- Covers a small water tank in a construction toy and carries its hose connections. The water should stay visible.
- Datum: tank axis; the tank's rim at z = 0 is 78 mm across, and its wall narrows slightly below.
- On the axis: a suction hose above and a pickup tube below, both soft, 6 x 4 mm.
- Four more connections of that size at (-20, 0), (20, 0), (-8, 14) and (2, 14) mm.
- Three for thinner tubes, on 3.6 mm spigots, at (-10, -10), (0, -10) and (10, -10) mm.
- All pass straight through, and a tube can go on either side. Unused ones let air in.
- A child lifts the lid off, hoses attached, to refill.
- No pressure. 30,000 a year.

Nothing here is under pressure, so the lid only has to sit steadily and come off easily. It slips over the 78 mm rim with 0.25 mm of room on each side. The skirt reaches 16 mm below the rim, which keeps the lid from sliding off when a hose tugs sideways. Nothing grips the rim and the lid weighs only about 19 g, so an upward pull of 0.2 N will lift it; that is the price of easy filling, and the suction hose must be laid so that it doesn't pull up on the lid.

Clear ABS shows the water. The top is 2 mm thick and the skirt 1.6 mm, and the skirt widens toward its edge so that the injection mould's core comes free.

Eight spigots stand 9 mm above the top and 7 mm below it. Five are 4.4 mm across, which stretches a 4 mm hose by a tenth, with bores of 2.5 mm at the tips that narrow to 2.1 mm in the middle; those of the three thin ones narrow from 1.6 to 1.2 mm. Each tapers toward its tips, and the pins for its bore meet inside the top, so neither pin is long.

CAD program (FreeCAD, mm):

```python
"""Lid. Here z = 0 is the floor under the tank's feet, and the tank's rim is at z = 83."""

from math import radians, tan
import FreeCAD as App
import Part
from FreeCAD import Vector

ROUND_DRAFT = 1.3
SPIGOT_D = 4.4
SPIGOT_L = 9
TANK_D = 78
TANK_WALL = 1.6
TANK_TOP = 83
LID_SKIRT, LID_T, LID_EDGE_R, LID_INNER_L, LID_PLAY, LID_BORE = 18, 2, 3, 7, 0.5, 2.5
RETURN_SPIGOTS, THIN_SPIGOTS, THIN_SPIGOT_D, THIN_BORE = ((-20, 0), (20, 0), (-8, 14), (2, 14)), ((-10, -10), (0, -10), (10, -10)), 3.6, 1.6
TAPER = tan(radians(ROUND_DRAFT))
LID_TOP = TANK_TOP + LID_T

bore, bottom, ease = (TANK_D + LID_PLAY) / 2, LID_TOP - LID_SKIRT, SPIGOT_L * TAPER / 2
points = [(0, LID_TOP), (bore + TANK_WALL, LID_TOP), (bore + TANK_WALL + 0.25, bottom), (bore + 0.25, bottom), (bore, TANK_TOP - 3), (bore, TANK_TOP), (0, TANK_TOP), (0, LID_TOP)]
section = Part.Face(Part.makePolygon([Vector(x, 0, z) for x, z in points]))
part = section.revolve(Vector(0, 0, 0), Vector(0, 0, 1), 360)
top_edge = [e for e in part.Edges if isinstance(e.Curve, Part.Circle) and abs(e.CenterOfMass.z - LID_TOP) < 0.001]
part = part.makeFillet(LID_EDGE_R, top_edge)

spigots, bores = [], []
for spots, outside, inside in ((((0, 0), *RETURN_SPIGOTS), SPIGOT_D, LID_BORE), (THIN_SPIGOTS, THIN_SPIGOT_D, THIN_BORE)):
    for x, y in spots:
        spigots.append(Part.makeCone(outside / 2 + ease, outside / 2 - ease, SPIGOT_L, Vector(x, y, LID_TOP)))
        spigots.append(Part.makeCone(outside / 2 - ease, outside / 2 + ease, LID_INNER_L, Vector(x, y, TANK_TOP - LID_INNER_L)))
        bores.append(Part.makeCone(inside / 2 - 2 * ease, inside / 2, SPIGOT_L + LID_T / 2, Vector(x, y, LID_TOP - LID_T / 2)))
        bores.append(Part.makeCone(inside / 2, inside / 2 - 2 * ease, LID_INNER_L + LID_T / 2, Vector(x, y, TANK_TOP - LID_INNER_L)))

result = part.fuse(spigots).removeSplitter().cut(bores).removeSplitter()
Part.show(result)
```
